One wheel of a four-wheeled robot is sprung. This part carries its steering drive and moves up and down on two fixed pillars.

Datum: the steering axis, at the face where the drive's flange seats from below.

- Drive: body 100 mm across, passing up through the part; flange 128 mm, with four M5 screws on a 114 mm circle, at 45° to the pillars' line.
- Pillars: 82 mm either side of the axis. Their bronze bushes press in from above, 25.06 mm across, with collars seated 34.5 mm up.
- A fixed ring plate, with a 132 mm opening, has its top 14.5 mm up at mid-travel. It lies on the robot's floor plate, which is 5 mm thick and has the same opening. The part must land on it after 5 mm of downward travel.
- Room: 216 mm across above that plate.
- Loads: 540 N upward, or 430 N sideways at the tyre, 205 mm below the datum.
- 20 a year.

The shape is a hub with a flange, all round one axis, so it is turned from thick 6061 tube and anodised. The hub is 128 mm across, like the drive's flange, and passes the plate's opening with 2 mm all round. The bore is 100.1 mm.

The flange starts 19.5 mm up, which leaves the 5 mm of travel, and ends at the collars, so it is 15 mm thick. At 204 mm across it keeps 7.5 mm of metal outside each bush seat. The seats are reamed to 25 mm, giving the bushes 0.06 mm of press.

A sideways skid makes 430 × 0.205 = 88 Nm at the drive's face, or about 770 N in the worst of the four M5 screws. Their threads are 13 mm deep in the aluminium.

CAD program (build123d, mm):

```python
"""Slider."""

from collections import namedtuple
from functools import cache
from math import radians, tan
from build123d import *

PITCH = {2.5: 0.45, 3: 0.5, 4: 0.7, 5: 0.8, 6: 1, 8: 1.25, 10: 1.5, 12: 1.5, 16: 1.5}  # M12 and M16 are fine threads
TAP_DRILL = {2.5: 2.05, 3: 2.5, 4: 3.3, 5: 4.2, 6: 5, 8: 6.8, 10: 8.5, 12: 10.5, 16: 14.5}
LEAD_IN = 0.5
MILLED_PLAY = 0.1
FLOOR = 5
STEER_D = 100
STEER_FLANGE_D = 128
STEER_CIRCLE = 114
TRAVEL = 5
PILLARS_APART = 164
PILLAR_PLATE = 9.5
SLIDER_D = 204
SLIDER_FLANGE = 15
SLIDER_THREAD = 13
BUSH_SEAT = 25
SLIDER_HUB = FLOOR + PILLAR_PLATE + TRAVEL
Bore = namedtuple("Bore", "place d depth tap sink blind ream pitch", defaults=[0])  # drilled along the place's -Z
FLIP = Rot(180, 0, 0)


def circle_of(d, count, z=0, start=0.5):
    """Places on a bolt circle; start counts in pitches from X."""
    return [Rot(0, 0, (k + start) * 360 / count) * Pos(d / 2, 0, z) for k in range(count)]


def from_below(places):
    return [p * FLIP for p in places]


def plain(places, d, depth, sink=0, blind=False, ream=False):
    return [Bore(p, d, depth, 0, sink, blind, ream) for p in places]


def tapped(places, m, depth, blind=True, fine=0):
    return [Bore(p, m - fine if fine else TAP_DRILL[m], depth, m, 0, blind, False, fine or PITCH[m]) for p in places]


def drill_depth(bore):
    return bore.depth + (2.5 * bore.pitch if bore.tap and bore.blind else 0.6 * bore.ream * bore.blind)


def chamfered(profile):
    """A closed (diameter, z) outline; a third number breaks that corner by so much."""
    points = []
    for before, corner, after in zip(profile[-1:] + profile, profile, profile[1:] + profile[:1]):
        here = Vector(corner[0] / 2, corner[1])
        ends = [here + (Vector(p[0] / 2, p[1]) - here).normalized() * corner[2] for p in (before, after)] if corner[2:] else [here]
        points += [(p.X, p.Y) for p in ends]
    return points


def turned(profile, mode=Mode.ADD, at=Plane.XY):
    """Revolves a (diameter, z) outline about the plane's Z."""
    with BuildSketch(Plane(at.origin, at.x_dir, -at.y_dir)) as outline:
        Polygon(*chamfered(profile), align=None)
    revolve(outline.sketch, Axis(at.origin, at.z_dir), mode=mode)


@cache
def cutter(d, depth, tap, sink, blind, deep):
    with BuildPart() as tool:
        mouth = [(sink + 2, 1), (d, (d - sink) / 2)] if sink else [(tap or d, 0.4)]
        if blind:
            end = [(tap, -depth), (d, -depth)] * bool(tap) + [(d, -deep), (0, -deep - d / 2 / tan(radians(59)))]
        else:
            end = [(tap or d, -depth), (0, -depth)]
        turned([(0, mouth[0][1]), *mouth, *end], at=Plane.XY.rotated((0, 0, 50)))
    return tool.part


def drill(bores):
    add([b.place * cutter(b.d, b.depth, b.tap, b.sink, b.blind, drill_depth(b)) for b in bores], mode=Mode.SUBTRACT)


def pillar_places(z):
    return circle_of(PILLARS_APART, 2, z, start=0)


def slider_profile():
    """Its hub reaches down through the floor plate and takes the steering actuator's flange."""
    bore, top = STEER_D + MILLED_PLAY, SLIDER_HUB + SLIDER_FLANGE
    return [(bore, 0, LEAD_IN), (STEER_FLANGE_D, 0, LEAD_IN), (STEER_FLANGE_D, SLIDER_HUB), (SLIDER_D, SLIDER_HUB, LEAD_IN), (SLIDER_D, top, LEAD_IN), (bore, top, LEAD_IN)]


def slider_holes():
    seats = plain(pillar_places(SLIDER_HUB + SLIDER_FLANGE), BUSH_SEAT, SLIDER_FLANGE, sink=BUSH_SEAT + 2 * LEAD_IN, ream=True)
    return seats + tapped(from_below(circle_of(STEER_CIRCLE, 4)), 5, SLIDER_THREAD)


@cache
def make_slider():
    with BuildPart() as slider:
        turned(slider_profile())
        drill(slider_holes())
    return slider.part


result = make_slider()
```
